- Job: the foot of a sheet-aluminium cone that carries a 210 kg rover above a lander's deck. It joins the cone to the deck and must let the cone come off again.
- Datum: the cone's vertical axis, at the deck's flat top face.
- Cone: 3 mm wall, 640 mm across outside at its foot, leaning outward 9 degrees as it rises. It is joined to this part for good.
- Deck: twelve M6 tapped holes, evenly spaced on a 592 mm circle.
- Inside, cable clips on the deck reach out to a radius of 268 mm and must stay clear.
- Worst landing: 15.5 kN straight down, together with 8 kN sideways acting 1.1 m above the deck.
- Outdoors, in rain. One a year.

The down load passes straight from the cone's wall through this part into the deck, so a flat ring is enough. I laser-cut it from 9.53 mm 6061-T6, which welds well to the cone.

The outside is 660 mm across. That leaves a 10 mm ledge round the 640 mm cone for a fillet weld. The bore is 550 mm, 7 mm clear of the cable clips.

Twelve 6.6 mm holes sit on the 592 mm circle, inside the cone, with about 16 mm from the screw heads to the wall. The side load tips the cone with 8 × 1.1 = 8.8 kN m. Less its share of the down load, the worst screw then sees 4 × 8,800 / (12 × 0.592) - 15,500 / 12 = 3,660 N. With 22 mm of lever to the wall, that pull spreads at 45 degrees from the 10 mm screw head, over only 10 + 2 × 22 = 54 mm of ring. It would bend a 6.35 mm ring to 6 × 3,660 × 22 / (54 × 6.35²) = 222 MPa. The softened metal beside the weld takes about 105 MPa, so that ring would be overloaded about twofold and would yield in the worst landing. At 9.53 mm the stress is 6 × 3,660 × 22 / (54 × 9.53²) = 99 MPa, which holds with about 6% in hand. The M6 screws are 20 mm long, and reach 10.5 mm into the deck. The model below has no screws in it.

The cone's foot stands 3.18 mm higher on this ring than on a 6.35 mm one. I ask the cone's designer to make the cone 3.18 mm shorter, still 640 mm across at its foot, so that the rover stays at its height.

CAD program (CadQuery, mm):

```python
"""Cone flange."""

import cadquery as cq

HEAVY = 9.53  # a 6.35 plate would yield beside the weld in the worst landing
CLEAR = {3: 3.2, 4: 4.5, 5: 5.5, 6: 6.6, 8: 9, 10: 11, 12: 12.5}
RING_BOLTS = 12
FLANGE_R, FLANGE_BORE_R, FLANGE_BOLT_R = 330, 275, 296

t = HEAVY
d = CLEAR[6]

result = (
    cq.Workplane("XY")
    .circle(FLANGE_R)
    .circle(FLANGE_BORE_R)
    .polarArray(FLANGE_BOLT_R, 0, 360, RING_BOLTS)
    .circle(d / 2)
    .extrude(t)
)
```
